- A cross frame in the cargo bay of a reentry vehicle: it holds the skin's shape and carries the cargo floor's bars.
- Coordinates: y from the centre plane, z up. Outer hull line at this station, half section: (0, 102), (280, 134), (386, 172), (462, 222), (520, 342), (391, 604), (305, 713), (231, 796), (0, 866).
- The cold skin's inner face lies 42 mm inside that line. A strap 40 high and 2 thick runs inside it at z = 339, and a 2 mm sill above z = 715.
- Bars 20 wide and 30 high pass at (±160, 280) and (±190, 650).
- Keep free: cargo 500 wide from z = 303 to 590; a hatchway 330 wide from there up.
- Cable bundles in 36 mm grommets pass at (±380, 430).
- Load: 1.9 kN down at each lower bar.
- 12 a year.

Cargo and hatchway take the middle, so what remains is a hoop open at the top and bonded to the skin round it. It is cut by laser from 8 mm aluminium 6061-T6 plate, which welds to the bars and needs no tool of its own.

The cargo window is 600 wide, from z = 303 to 600, with 40 mm corners. Above it a gap of 336 mm runs out to the crown. The bars' windows are 0.4 mm over size, so drawn bar slides through before welding. The edge steps in where the strap and the sill pass.

Four 80 mm holes and a 240 × 90 slot take out weight. The thinnest place on the load's way out is at the lower holes: about 55 mm of plate is left there, 440 mm², so 1.9 kN makes some 4 MPa in shear. The laser cuts the cable holes in the same run.

The part in CadQuery (millimetres):

```python
"""Bay frame, drawn flat: X is the brief's y, Y is its z (up), and the plate's thickness runs along Z."""

import math
import cadquery as cq

SIDES = (1, -1)  # port, starboard
BOND = 0.1
WELD_PLAY = 0.4  # of a drawn bar or tube in a laser-cut hole
NOSE_X = 2135
NOSE_Z = 415
NOSE_BASE = 2020
NOSE_R = 116
HULL = [(0, 600, 76, 340, 773, 1), (300, 592, 82, 340, 827, 1), (600, 566, 89, 340, 862, 0.95), (900, 520, 102, 342, 866, 0.85),
        (1200, 452, 124, 350, 827, 0.7), (1500, 360, 164, 368, 734, 0.5), (1800, 238, 224, 395, 619, 0.2),
        (NOSE_BASE, NOSE_R, NOSE_Z - NOSE_R, NOSE_Z, NOSE_Z + NOSE_R, 0), (NOSE_X, 0, NOSE_Z, NOSE_Z, NOSE_Z, 0)]
FLANK, CROWN, BILGE = 0.85, 0.9, 0.12  # how far the section draws in at the flank, and fills out at the crown and the bilge
LOFT_POINTS = 48
TILE_T, CARRIER_T, SPLICE_W = 40, 2, 40
CARRIER_DEPTH = TILE_T + BOND
FRAME_DEPTH = CARRIER_DEPTH + CARRIER_T + BOND
DOUBLER_DEPTH = FRAME_DEPTH + CARRIER_T + BOND  # under the splice straps and the sill
SEAM_DROP = 3  # the carrier's halves meet so far under the widest line
OPENING_X = (292, 1188)
OPENING_HALF = 170
PLUG_GAP = 2
SILL_OUT = 22
SILL_Z = 715
FRAME_T = 8
BAY_FRAME_X = 900
LONGERON = (20, 30)
KEEL_BAR, DECK_BAR = (160, 280), (190, 650)  # y and z of the lower and the upper longerons
TRAY = (280, 480, 8)
FLOOR_Z = KEEL_BAR[1] + LONGERON[1] / 2
CARGO_TOP = 600
CABLE_HOLE = 36
TRUNK = {BAY_FRAME_X: (380, 430)}  # where the two cable trunks pass each frame
HATCHWAY_HALF = OPENING_HALF - PLUG_GAP


def polar(r, angle):
    return r * math.cos(math.radians(angle)), r * math.sin(math.radians(angle))


def both(*points):
    return [(s * y, z) for y, z in points for s in SIDES]


GUIDES = [cq.Edge.makeSpline([cq.Vector(*row[k:k + 3]) for row in HULL[::-1]], parameters=[math.sqrt(NOSE_X - row[0]) for row in HULL[::-1]]) for k in (0, 3)]


def mould_line(x, turn):
    """The point of station x that lies turn degrees round from the keel."""
    (_, half, keel), (mid, crest, flat) = (guide.positionAt(math.sqrt(NOSE_X - x), mode="parameter").toTuple() for guide in GUIDES)
    rise, out = polar(1, 180 - turn)
    if rise > 0:
        return cq.Vector(x, half * out * (1 - flat * (FLANK * rise ** 2 - CROWN * rise ** 4)), mid + rise * (crest - mid))
    return cq.Vector(x, half * out * (1 + flat * BILGE * rise ** 2), mid + rise * (mid - keel))


def outward(x, turn):
    return (mould_line(x, turn + 0.05) - mould_line(x, turn - 0.05)).cross(mould_line(x + 1, turn) - mould_line(x - 1, turn)).normalized()


def under(x, turn, depth):
    """The point of station x that lies depth under the mould line."""
    foot = x
    for _ in range(4):
        point = mould_line(foot, turn) - outward(foot, turn) * depth
        foot += x - point.x
    return cq.Vector(x, point.y, point.z)


def solve(rising, value, low=0, high=180):
    for _ in range(24):
        low, high = (low, (low + high) / 2) if rising((low + high) / 2) > value else ((low + high) / 2, high)
    return low


def station(x, depth):
    """The section at x, as a closed curve over the turn."""
    turns = [360 * k / LOFT_POINTS for k in range(LOFT_POINTS + 1)]
    return cq.Edge.makeSpline([under(x, turn, depth) for turn in turns[:-1]], periodic=True, parameters=turns)


def frame_outline(x, thick, bands):
    """A chain of arcs round the port half of a frame; each band is a depth under the mould line, and the heights between which it holds."""
    def point(turn, sections):
        normal = outward(x, turn)
        across = cq.Vector(0, normal.y, normal.z)
        inner = min((section.positionAt(turn, mode="parameter") for section in sections), key=lambda p: p.dot(across))
        return inner.y, inner.z

    outline = None
    for depth, low, high in bands:
        sections = [station(face, depth) for face in (x, x + thick)]
        start = solve(lambda t: point(t, sections)[1], low) if low else 0
        end = solve(lambda t: point(t, sections)[1], high) if high else 180
        steps = 2 * math.ceil((end - start) / 5)
        points = [point(start + (end - start) * k / steps, sections) for k in range(steps + 1)]
        outline = outline.lineTo(*points[0]) if outline else cq.Workplane("XY").moveTo(*points[0])
        for k in range(0, steps, 2):
            outline = outline.threePointArc(points[k + 1], points[k + 2])
    return outline.close()


def inner_frame(x):
    """Notched for the splice straps and the sill. Paste adhesive fills the wedge between its square edge and the sloping skin, and is filleted on both faces."""
    low, high = (mould_line(x, 90).z - SEAM_DROP + s * (SPLICE_W / 2 + 3) for s in (-1, 1))
    crown = [(FRAME_DEPTH, high, SILL_Z), (DOUBLER_DEPTH, SILL_Z, None)] if x < OPENING_X[1] + SILL_OUT else [(FRAME_DEPTH, high, None)]
    half = frame_outline(x, FRAME_T, [(FRAME_DEPTH, None, low), (DOUBLER_DEPTH, low, high), *crown])
    return half.extrude(FRAME_T).mirror("YZ", union=True)


cargo_bay = (
    cq.Workplane("XY")
    .box(600, CARGO_TOP - FLOOR_Z - TRAY[2], FRAME_T, centered=(True, True, False))
    .edges("|Z").fillet(40)
    .translate((0, (FLOOR_Z + TRAY[2] + CARGO_TOP) / 2, 0))
)
hatchway = (
    cq.Workplane("XY")
    .center(0, CARGO_TOP + 100)
    .rect(2 * HATCHWAY_HALF, 400)  # open to the hatch
    .extrude(FRAME_T)
)
windows = (
    cq.Workplane("XY")
    .pushPoints(both(KEEL_BAR, DECK_BAR)).rect(LONGERON[0] + WELD_PLAY, LONGERON[1] + WELD_PLAY)
    .pushPoints(both(TRUNK[BAY_FRAME_X])).circle(CABLE_HOLE / 2)
    .pushPoints(both((370, 320), (240, 235))).circle(80 / 2)
    .pushPoints([(0, 225)]).slot2D(240, 90)
    .extrude(FRAME_T)
)

result = inner_frame(BAY_FRAME_X).cut(cargo_bay).cut(hatchway).cut(windows)
```
